Two cams on one shaft swing an arm that compresses a circuit breaker's closing spring. On each side of the arm a roller follows its cam, slowly while the spring is charged and very fast when it is released.

What the roller meets:
- a stud with an 11.95 mm journal, 6.4 mm long between the arm's face and the stud's head;
- a hardened cam 6 mm thick, which starts 0.8 mm outside the arm's face;
- at the start of the lift, a cam surface 15 mm from the camshaft's axis, with the stud's axis at 25 mm.

The cams lift the arm by 31 mm. At full charge the pair of rollers carries 1.35 kN, so allow 0.7 kN on each. Pivots are greased once, for life. Each breaker takes two rollers, which makes 6,000 a year.

Between the stud's axis at 25 mm and the cam's surface at 15 mm there is room for a radius of 10 mm, so the roller is a plain ring 20 mm across. It is 6 mm wide, which leaves 0.4 mm of end play on the stud.

Cam and roller overlap by about 5.1 mm once the chamfer is taken off. Even against a flat face, 0.7 kN gives a contact stress of 0.418 x √(700 / 5.1 x 210,000 / 10) = about 710 MPa, and a convex cam gives more. Soft steel would be rolled out of shape, so the ring is 16MnCr5, case hardened.

In the bore the load is mild, even on the 5.6 mm between its chamfers: 700 N / (12 x 5.6 mm) = 10 MPa. A plain greased bore of 12 mm, with 0.05 mm of play, is enough and needs no bearing.

The ring is drilled and parted off bar, then ground inside and out, since hardening distorts it. Chamfers of 0.3 mm keep its outer edges from chipping. The bore's two edges are as hard and, left sharp, could chip as well: each has a chamfer of 0.2 mm. All four are turned before the ring is hardened, deep enough to keep these sizes after grinding.

CAD program (OpenSCAD, mm):

```openscad
// Cam roller.

$fn = 96;

EDGE = 0.3;  // chamfer on the two outer edges
BORE_EDGE = 0.2;  // chamfer on the bore's two edges
PIN_D = 12;
CAM_T = 6;
ROLLER_D = 20;

module cam_roller() {
    r = ROLLER_D / 2;
    rotate_extrude()
        polygon([
            [PIN_D / 2, BORE_EDGE],
            [PIN_D / 2 + BORE_EDGE, 0],
            [r - EDGE, 0],
            [r, EDGE],
            [r, CAM_T - EDGE],
            [r - EDGE, CAM_T],
            [PIN_D / 2 + BORE_EDGE, CAM_T],
            [PIN_D / 2, CAM_T - BORE_EDGE]
        ]);
}

cam_roller();
```
